Design the block that carries the moving pin of a robot's rotary end stop. It lies in a curved pocket about the joint's axis, from 54 to 66 mm radius and 12.3 mm deep, with a flat floor and a flat roof. A rubber buffer stands on either side, with 20.9 mm between the two at 60 mm radius.

A hardened pin, 5 mm in diameter and 20 mm long, must be held firmly at 60 mm radius. It hangs 8.25 mm below the floor through a slot 6 mm wide. At the end of travel its lowest 4.3 mm strikes a fixed pin with 1.7 kN, and the block then slides along the pocket and squeezes a buffer. It must not tip or jam. The pocket is dry and closed. We build 200 a year.

The blow lands about 12 mm below the block's middle, so it tries to tip the block with 1.7 kN × 12 mm = 20 N m. A length of 20 mm turns that into about 1 kN on the floor at one end and on the roof at the other. A height of 12 mm leaves 0.3 mm of play, so the block can't tilt far.

A straight block in a curved pocket is limited by its corners. At 10 mm wide, the outer ones lie at √(65² + 10²) = 65.8 mm radius, just inside 66. That saves milling curved sides.

The pin is pressed into a reamed through hole, 0.02 mm under its size, with 2.5 mm of steel on either side. C45 carries this. Flat bar already has the width and height, so the block is sawn to length, drilled, reamed and tumbled to take off the burrs.

CAD program (OpenSCAD, mm):

```openscad
// J1 stop slider. The origin lies on the pin's axis, 60 mm from the joint's, at the pocket's floor; x runs along the radius.

$fn = 96;

PIN_GRIP = 0.02;
PIN_D = 5;
SLIDER = [10, 20, 12];
eps = 0.01;

difference() {
    translate([-SLIDER[0] / 2, -SLIDER[1] / 2, 0])
        cube(SLIDER);
    translate([0, 0, -eps])
        cylinder(d = PIN_D - PIN_GRIP, h = SLIDER[2] + 2 * eps);
}
```
